- Closes off one end of a bank of thin cooling fins on a transformer tank, so that hands and knocks don't reach the last fin; air must still get in.
- Datum: the tank's rear wall, at the bank's mid-height, level with the last fin's outer face. Distances outward run toward the tank's side.
- The fin sheet's edge lies 25 mm outward; the wall is flat from there to 52 mm. The tank's side is at 70 mm, and nothing may pass it.
- The fins stand 250 mm off the wall. Two tie bars, 25 mm high, cross their tips at heights of ±440 mm; their outer faces are 256 mm off the wall and they end 60 mm outward. The part is joined to wall and ties.
- Ribs on the wall limit the height to ±490 mm.
- Outdoors, painted with the tank.
- Both ends of the bank need one: 600 a year.

This is a screen, not a structure, so 2 mm DC01 sheet will do, punched on a turret and folded; it welds easily and takes the tank's paint.

A channel section fits both neighbours. One 30 mm flange reaches 17 mm onto the flat of the tank wall. The other lies over the tie bars, whose outer faces are 256 mm out, so the channel is 258 mm deep outside. It overlaps each tie by 25 mm, enough for a weld. The web stands about 63 mm clear of the last fin and 5 mm inside the tank's side.

The 960 mm height leaves 10 mm to the rib at each end. Eighty slots, 47 × 5 mm at 10.6 mm pitch, let air through; at 5 mm wide they keep fingers out. The slots are symmetrical about mid-height, so the same piece, turned over, serves the other end.

The part in CadQuery (millimetres):

```python
"""Fin guard.

The origin is on the tank's rear wall at the bank's mid-height, but at the web's outer face,
65 mm outward of the last fin. x runs inward, toward the fins; y runs off the wall.
"""

import cadquery as cq

SHEET = 2
BANK_H = 960
FIN_DEPTH = 250
TIE_T = 6
GUARD_D = FIN_DEPTH + TIE_T + SHEET
FLANGE = 30
SLOT_L, SLOT_W, SLOT_PITCH, SLOT_COUNT, SLOT_Y = 47, 5, 10.6, 80, 138

inside = (
    cq.Workplane("XY", origin=(SHEET, SHEET, 0))
    .box(FLANGE - SHEET, GUARD_D - 2 * SHEET, BANK_H, centered=(False, False, True))
    .edges("|Z and <X")
    .fillet(SHEET)
)

slots = (
    cq.Workplane("YZ", origin=(0, SLOT_Y, 0))
    .rarray(1, SLOT_PITCH, 1, SLOT_COUNT)
    .rect(SLOT_L, SLOT_W)
    .extrude(SHEET)
)

guard = (
    cq.Workplane("XY")
    .box(FLANGE, GUARD_D, BANK_H, centered=(False, False, True))
    .edges("|Z and <X")
    .fillet(2 * SHEET)
    .cut(inside)
    .cut(slots)
)

result = guard
```
